Radio noise must not leave through the front of a drive tray, yet 0.5 l/s of cooling air must enter there. The shield covers a plastic nose and touches its neighbours. From the middle of the nose's front face (x right, y back, z up), the nose is 73.4 mm wide and 14.9 high, with a slot across its top and bottom from y 10.5 to 12.5. Its top and bottom slope at the front, from z ±6.7 at y 0 to ±7.45 at y 1. Rails flank it, flush in front and 17 high, out to x -39.9 and 40.1; each has a bed for a side finger, sunk to x ±38.4 over z ±4.3, from y 0 to 9. Neighbouring shields meet this one at z ±8.9, sliding along y, and shelf walls stand at x -40.1 and 40.3. These pass forward through it: a post at x -35.1 to -31.4, z 0 to 4.4; a catch at x -23.8 to -19.5, z ±1.8; two arms at x 26.35 to 33.85, z 2.1 to 6.1 above and below; a 2 mm stud at x 37.1; and a 0.6 mm spring leg at x 32.3, z 1.7. Openings should stay under 6 mm. Yearly need: 200,000.

Contact has to survive sliding, so the shield is phosphor bronze, 0.1 mm thick, passivated against tarnish. Two rows of 12 arched fingers, 4.4 wide at 6.15 pitch, rise to z ±9.35 and are pressed down 0.45 by the neighbours. Their arched shape lets a tray slide past in either direction. The fingers' ends turn down and hook into the nose's slots, so no fastener is needed. One finger on each side reaches x ±40.56 and bears on the shelf wall.

The web has 33 vents of 4.7 × 3.95 at most, about 573 mm² in all, with 0.3 between them. Neighbouring vents are punched at different stations of the progressive die, because the webs are so narrow. Each post has its own close opening; the two for the arms are 7.9 long. They miss the 6 mm limit, as do the open corners and the 22 slits between fingers, each 10 long. A 2.2 hole on the stud locates the shield.

CAD program (CadQuery, mm):

```python
"""EMI shield."""

from math import cos, radians, sin
import cadquery as cq

HEIGHT = 17
SEAT_L = 10.5
PIVOT = (30.1, -14.8)
STUD_X = 37.1
STUD_HOLE = 2.2
LUG_R, LUG_HALF, FORK_HALF = 3.75, 6.1, 2.1
CATCH_X0 = -23.8
CATCH_TIP = -19.5
CATCH_HALF = 1.8
POST_X0 = -35.1
POST_X1 = -31.4
PIPE_H = 1.4
PIPE_ZS = (0.7, 3.7)
SHIELD_T, SHIELD_R, FINGER_L, LIP = 0.1, 0.4, SEAT_L + 0.3, 0.35
CROWN_R, CROWN_Z, SLOPE = 6, 9.35, 25
FLANK = (FINGER_L / 2 - SHIELD_R * (1 - sin(radians(SLOPE))) - CROWN_R * sin(radians(SLOPE))) / cos(radians(SLOPE))
WEB_Z = CROWN_Z - SHIELD_T - CROWN_R * (1 - cos(radians(SLOPE))) - FLANK * sin(radians(SLOPE)) - SHIELD_R * cos(radians(SLOPE))
FINGERS, FINGER_W, FINGER_PITCH = 12, 4.4, 6.15
SHIELD_HALF = ((FINGERS - 1) * FINGER_PITCH + FINGER_W) / 2
EAR_X, EAR_Z, SLIT_Y = 38.9, 6.9, 0.4
SIDE_W = 8
SIDE_FLANK = 1.5
FINGER_BENDS = ((SHIELD_R, 90 - SLOPE, FLANK), (CROWN_R, 2 * SLOPE, FLANK), (SHIELD_R, 90 - SLOPE, LIP))  # radius, angle, the flat that follows
SIDE_BENDS = ((SHIELD_R, 90 - SLOPE, SIDE_FLANK), (CROWN_R, 2 * SLOPE, SIDE_FLANK))
VENT_FIELDS, VENT_H, VENT_WEB, VENT_R = ((-30.9, 3.15, 2), (-19, 4.7, 9)), 3.95, 0.3, 0.3  # first x, width, columns
VENTS = [(x + k * (w + VENT_WEB), x + k * (w + VENT_WEB) + w, z - VENT_H / 2, z + VENT_H / 2)
         for x, w, columns in VENT_FIELDS for k in range(columns) for z in (-VENT_H - VENT_WEB, 0, VENT_H + VENT_WEB)]
PASS_PLAY = 0.2
PASSES = [(x0 - PASS_PLAY, x1 + PASS_PLAY, z0 - PASS_PLAY, z1 + PASS_PLAY) for x0, x1, z0, z1 in (  # for the nose
    (POST_X0, POST_X1, 0, PIPE_ZS[1] + PIPE_H / 2), (CATCH_X0, CATCH_TIP, -CATCH_HALF, CATCH_HALF),
    (PIVOT[0] - LUG_R, PIVOT[0] + LUG_R, -LUG_HALF, -FORK_HALF), (PIVOT[0] - LUG_R, PIVOT[0] + LUG_R, FORK_HALF - 0.6, LUG_HALF))]


def on_arc(center, radius, heading):
    """The point of a clockwise arc where it runs at the given heading."""
    a = radians(heading)
    return center[0] - radius * sin(a), center[1] + radius * cos(a)


def bent_sheet(plane, web, bends, half):
    """Half of a bent sheet, from the middle of its web to its free edge."""
    # outer face, out to the free edge
    profile = cq.Workplane(plane).moveTo(-SHIELD_T, 0).lineTo(-SHIELD_T, web)
    x, y, heading = 0, web, 90
    steps = []
    for radius, angle, flat in bends:
        center = on_arc((x, y), -radius, heading)
        middle, end = heading - angle / 2, heading - angle
        dx, dy = flat * cos(radians(end)), flat * sin(radians(end))
        profile = profile.threePointArc(
            on_arc(center, radius + SHIELD_T, middle), on_arc(center, radius + SHIELD_T, end)
        ).line(dx, dy)
        steps.append((center, radius, heading, middle, dx, dy))
        x, y = on_arc(center, radius, end)
        x, y, heading = x + dx, y + dy, end

    # inner face, back to the web
    profile = profile.lineTo(x, y)
    for center, radius, start, middle, dx, dy in reversed(steps):
        profile = profile.line(-dx, -dy).threePointArc(
            on_arc(center, radius, middle), on_arc(center, radius, start)
        )
    return profile.lineTo(0, 0).close().extrude(half, both=True)


fingers = bent_sheet("YZ", WEB_Z, FINGER_BENDS, SHIELD_HALF).mirror("XY", union=True)
sides = bent_sheet("YX", EAR_X, SIDE_BENDS, SIDE_W / 2).mirror("YZ", union=True)
slits = (
    cq.Workplane("XY", origin=(0, FINGER_L / 2, 0))
    .rarray(FINGER_PITCH, 1, FINGERS - 1, 1)
    .box(FINGER_PITCH - FINGER_W, FINGER_L - 2 * SLIT_Y, 2 * HEIGHT)
)
plate = cq.Workplane("XZ").rect(2 * EAR_X, 2 * EAR_Z).extrude(SHIELD_T)

openings = cq.Sketch()
for x0, x1, z0, z1 in VENTS + PASSES:
    openings = openings.push([((x0 + x1) / 2, (z0 + z1) / 2)]).rect(x1 - x0, z1 - z0).reset()
openings = openings.vertices().fillet(VENT_R).reset()

shield = (
    fingers.union(sides)
    .cut(slits)
    .union(plate)
    .cut(cq.Workplane("XZ").placeSketch(openings).extrude(SHIELD_T))
    .cut(cq.Workplane("XZ").center(STUD_X, 0).circle(STUD_HOLE / 2).extrude(SHIELD_T))
)

result = shield
```
